This part closes the rear half of a vane motor's chamber, 28 mm across with 1.5 mm end corners and 11 mm deep from the joint face. It drops into a 42 mm recess, 1.5 mm deep, in the front housing, which has a 32 mm face seal, three M3 threads on a 36 mm circle at 60, 180 and 300 degrees and a 3 mm dowel standing 5 mm out at 90 degrees; inside, it holds four 1.95 mm stopper pegs at x = ±11, y = ±2.5 mm and a 6 x 15 x 5 mm shaft bearing that starts 3.5 mm beyond the chamber's end, with a 6 x 1.5 O-ring before it and a back-up ring between the two, 14.8 mm across, 0.46 mm thick and dished 0.3 mm toward the O-ring. A switch unit with three 7.8 mm lugs is screwed on behind at 0, 120 and 240 degrees on the same circle, with M3 screws. Its 18.3 mm cup goes over the bearing's end, and its 2.1 mm peg, 1.5 mm long, enters the end face 15 mm from the axis at 90 degrees, so that it fits one way only. Proof pressure is 1.05 MPa, and the yearly need is 4,000.

Everything that matters here is coaxial, so the part is turned from 6061-T6 bar and then drilled. It is located by its own outside, 41.96 mm, which leaves 0.04 mm of play in the recess. The dowel only clocks it.

At proof pressure the air pushes the joint apart with about 844 N over a 32 mm seal, or 281 N a screw. The 3.4 mm screw holes leave 2.3 mm to the bore: 1.05 x 14 / 2.3 gives 6.4 MPa.

Six equal pockets, 8 mm wide and 3.5 deep, are milled in the end face. Three sink the cap screws' heads, and three take the switch unit's lugs. An 18 mm boss, 3 mm high, gives the bearing its full 5 mm of seat without thickening the whole end. The seat is 14.99 mm, for a light press.

CAD program (FreeCAD, mm):

```python
"""Rear body. The chamber opens upward; heights count from the front housing's rear face, 1.5 mm below the joint face."""

import FreeCAD as App
import Part
from FreeCAD import Vector
from math import cos, radians, sin, tan

PITCH = {2.5: 0.45, 3: 0.5, 4: 0.7, 5: 0.8, 6: 1}  # ISO 261 coarse threads
CLEARANCE = {2.5: 2.9, 3: 3.4, 4: 4.5}  # ISO 273 medium
DRILL_POINT = 140
REAM_SHORT = 0.6  # a reamer stops so far short of the drill's cone
LEAD_IN = 0.3
EDGE = 0.2
DRAFT = 1
SEAT_PRESS = 0.01  # off a seat that grips its bearing, N7
BORE_D, CHAMBER_L, CHAMBER_R, CHAMBER_TOP = 28, 18, 1.5, 8.5
MOUTH_L, MOUTH_RISE = 1, 0.05  # each half of the bore leads the lips of the vane and stopper seals in; so shallow that they stay squeezed across the joint
SHAFT_HOLE_D = 6.3
SHAFT_BEARING = (6, 15, 5)  # 696, at the rear
GLAND_D = 8.5
GLAND_FLOOR = 0.9
SEAT_FLOOR = 3.5  # from the chamber's end to the bearing
BACKUP_T = 0.46
DISH_H = 0.3
DISH_ROOM_D = 10.6
BEARING_REACH = SEAT_FLOOR + SHAFT_BEARING[2]
JOINT_H, JOINT_PLAY = 1.5, 0.04  # the rear body is piloted in a recess this deep, and lands on its floor alone
BODY_DOWEL_ANGLE, BODY_DOWEL_PLAY = 90, 0.03  # it clocks the rear body before the stoppers' pegs enter
REAR_D, REAR_H = 42, 15
REAR_BOSS_D, REAR_BOSS_H = 18, 3
SCREW_CIRCLE_D = 36
POCKET_W, POCKET_DEPTH = 8, 3.5
BODY_SCREW_ANGLES, LUG_ANGLES = (60, 180, 300), (0, 120, 240)
BODY_SCREW = 3
LUG_SCREW = 3
LUG_THREAD_DEPTH = 7.2
MAGNET_ANGLE = 90  # the switch unit's peg enters at this angle
PEG_X = 11
PEG_PITCH = 5
PEG_HOLE_D, PEG_HOLE_DEPTH = 2, 2.4  # reamed
DOWEL_D, DOWEL_L = 3, 10  # ISO 2338; it clocks the rear body
COVER_PEG_R = 15
COVER_PEG_HOLE_DEPTH = 2  # drilled with the lug screws' tap drill


def polar(radius, angle):
    return radius * cos(radians(angle)), radius * sin(radians(angle))


def lean(height, angle=DRAFT):
    """What a drafted wall of this height loses."""
    return height * tan(radians(angle))


def core_d(thread):
    return round(thread - PITCH[thread], 2)


def core_depth(thread, thread_depth):
    """Depth of the tap drill under a blind thread."""
    return thread_depth + 2 * PITCH[thread]


def pilot_d(reamed):
    """The drill that goes before a reamer."""
    return round(reamed - 0.2, 1)


def point_h(d):
    return d / 2 / tan(radians(DRILL_POINT / 2))


def turned(points):
    """A solid turned about Z from a closed outline of (radius, height) points."""
    outline = Part.makePolygon([Vector(r, 0, z) for r, z in points + points[:1]])
    return Part.Face(outline).revolve(Vector(0, 0, 0), Vector(0, 0, 1), 360)


def notches(width, angles, height, depth):
    """Round-ended notches from the screw circle outward."""
    r, half = SCREW_CIRCLE_D / 2, width / 2
    a, b = Vector(r, half, height), Vector(r, -half, height)
    c, d = Vector(r + width, -half, height), Vector(r + width, half, height)
    wire = Part.Wire([
        Part.Arc(a, Vector(r - half, 0, height), b).toShape(),
        Part.LineSegment(b, c).toShape(),
        Part.LineSegment(c, d).toShape(),
        Part.LineSegment(d, a).toShape(),
    ])
    notch = Part.Face(wire).extrude(Vector(0, 0, depth))
    return [notch.rotated(Vector(0, 0, 0), Vector(0, 0, 1), angle) for angle in angles]


def drilled(d, depth, wide=None, mouth=LEAD_IN):
    """A hole with its drill point; "wide" is the tapped or reamed length (diameter, depth), "mouth" its chamfer."""
    top = (wide[0] if wide else d) / 2
    points = [(0, 0), (top + mouth, 0)] + ([(top, -mouth)] if mouth else [])
    if wide:
        points += [(top, -wide[1]), (d / 2, -wide[1])]
    points += [(d / 2, -depth), (0, -depth - point_h(d))]
    return turned(points)


def tapped(thread, depth, mouth=EDGE):
    """A blind thread, drawn at its major diameter."""
    return drilled(core_d(thread), core_depth(thread, depth), (thread, depth), mouth)


def reamed(d, depth, mouth=LEAD_IN):
    """A blind hole for a dowel or peg."""
    return drilled(pilot_d(d), depth + REAM_SHORT, (d, depth), mouth)


def from_below(hole, x, y, z):
    """The hole turned over, so that it enters upward at this point."""
    place = App.Placement(Vector(x, y, z), App.Rotation(Vector(1, 0, 0), 180))
    return hole.transformed(place.toMatrix())


def shaft_seat(end, way):
    """Bearing seat, back-up ring's room and O-ring gland, from outside toward the chamber's end."""
    seat, floor = (SHAFT_BEARING[1] - SEAT_PRESS) / 2, SEAT_FLOOR - BACKUP_T
    steps = [
        (seat + LEAD_IN, BEARING_REACH), (seat, BEARING_REACH - LEAD_IN), (seat, floor),
        (DISH_ROOM_D / 2, floor), (DISH_ROOM_D / 2, floor - DISH_H),
        (GLAND_D / 2 + lean(LEAD_IN, 30), floor - DISH_H), (GLAND_D / 2, floor - DISH_H - LEAD_IN),
        (GLAND_D / 2, GLAND_FLOOR), (SHAFT_HOLE_D / 2, GLAND_FLOOR),
    ]
    return [(r, end + way * z) for r, z in steps]


REAR_R = (REAR_D - JOINT_PLAY) / 2
REAR_PILOT = [(REAR_R - LEAD_IN, JOINT_H), (REAR_R, JOINT_H - LEAD_IN)]
REAR_END = [
    (REAR_BOSS_D / 2 - LEAD_IN, -REAR_H - REAR_BOSS_H), (REAR_BOSS_D / 2, -REAR_H - REAR_BOSS_H + LEAD_IN), (REAR_BOSS_D / 2, -REAR_H),
    (REAR_R - EDGE, -REAR_H), (REAR_R, -REAR_H + EDGE),
]
REAR_SEAT = shaft_seat(CHAMBER_TOP - CHAMBER_L, -1)
REAR_CHAMBER = [
    (BORE_D / 2 + MOUTH_RISE, JOINT_H), (BORE_D / 2, JOINT_H - MOUTH_L),
    (BORE_D / 2, CHAMBER_TOP - CHAMBER_L), (SHAFT_HOLE_D / 2, CHAMBER_TOP - CHAMBER_L),
]
BODY_SCREWS = [polar(SCREW_CIRCLE_D / 2, a) for a in BODY_SCREW_ANGLES]
BODY_DOWEL = polar(SCREW_CIRCLE_D / 2, BODY_DOWEL_ANGLE)
LUG_SCREWS = [polar(SCREW_CIRCLE_D / 2, a) for a in LUG_ANGLES]
COVER_PEG = polar(COVER_PEG_R, MAGNET_ANGLE)
PEG_HOLES = [(s * PEG_X, t * s * PEG_PITCH / 2) for s in (1, -1) for t in (-1, 1)]

floor = POCKET_DEPTH - REAR_H
body = turned(REAR_PILOT + REAR_END[::-1] + REAR_SEAT + REAR_CHAMBER[::-1])
chamber_corner = [
    e for e in body.Edges
    if isinstance(e.Curve, Part.Circle)
    and abs(e.Curve.Radius - BORE_D / 2) < 1e-4
    and abs(e.Curve.Center.z - (CHAMBER_TOP - CHAMBER_L)) < 1e-4
]
body = body.makeFillet(CHAMBER_R, chamber_corner)

# Six pockets: three for the body screws' heads, three for the switch unit's lugs
cuts = notches(POCKET_W, BODY_SCREW_ANGLES + LUG_ANGLES, -REAR_H, POCKET_DEPTH)
for x, y in BODY_SCREWS:
    cuts.append(Part.makeCylinder(CLEARANCE[BODY_SCREW] / 2, REAR_H + JOINT_H + 2, Vector(x, y, -REAR_H - 1)))
for x, y in LUG_SCREWS:
    cuts.append(from_below(tapped(LUG_SCREW, LUG_THREAD_DEPTH, 0), x, y, floor))
cuts.append(from_below(drilled(core_d(LUG_SCREW), COVER_PEG_HOLE_DEPTH, mouth=0), *COVER_PEG, -REAR_H))
cuts.append(reamed(DOWEL_D + BODY_DOWEL_PLAY, DOWEL_L / 2 + LEAD_IN).translated(Vector(*BODY_DOWEL, JOINT_H)))
for x, y in PEG_HOLES:
    cuts.append(reamed(PEG_HOLE_D, PEG_HOLE_DEPTH).translated(Vector(x, y, CHAMBER_TOP - CHAMBER_L)))

result = body.cut(cuts)
Part.show(result)
```
